Two plastic gears need a fixed axle inside a servo. The axle is held at both ends: in the gear deck, whose blind seat runs from z = −1.8 to −0.5, and in the roof, whose blind seat runs from 8.55 to 9.9. Both seats can be moulded to suit your diameter, a press fit below and a close slip fit above.

The gears turn on it at up to about 1,700 rpm, greased. The smaller pinion has a root diameter of 2.7 mm and must keep at least 0.7 mm of plastic round its bore, with 0.04 mm of running play. The worst load is 35 N sideways at z = 6.4, when the servo stalls. Damp air must not roughen the surface. Quantity: 200,000 a year.

The pinion sets the upper limit: 2.7 − 1.4 − 0.04 leaves 1.26 mm, so I take 1.2 mm. Between the seats the free span is 9.05 mm. As a point load, 35 N at 2.15 mm from the roof bends the pin by about 57 N mm; divided by 0.17 mm³ that is 340 MPa, which hardened 420 stainless carries easily. A 1.0 mm pin would have only half the stiffness and let the gears lean.

The length of 11.5 mm fills the lower seat and ends 0.2 mm short of the bottom of the upper one, so the roof never rests on the pin.

It is a plain cylinder, cut from wire and chamfered 0.15 mm at both ends in the header, so it enters the press seat without shaving plastic and can go in either way up. Hardening, centreless grinding and tumbling give the running surface.

The model, in CadQuery:

```python
"""Gear pin."""

import cadquery as cq

PIN_D = 1.2
PIN_L = 11.5
PIN_CHAMFER = 0.15


def make_gear_pin():
    """Axle of the two plastic gears; the origin lies in its lower end, which sits at z = -1.8 in the servo"""
    return (
        cq.Workplane("XY")
        .circle(PIN_D / 2)
        .extrude(PIN_L)
        .edges("%CIRCLE")
        .chamfer(PIN_CHAMFER)
    )


result = make_gear_pin()
```
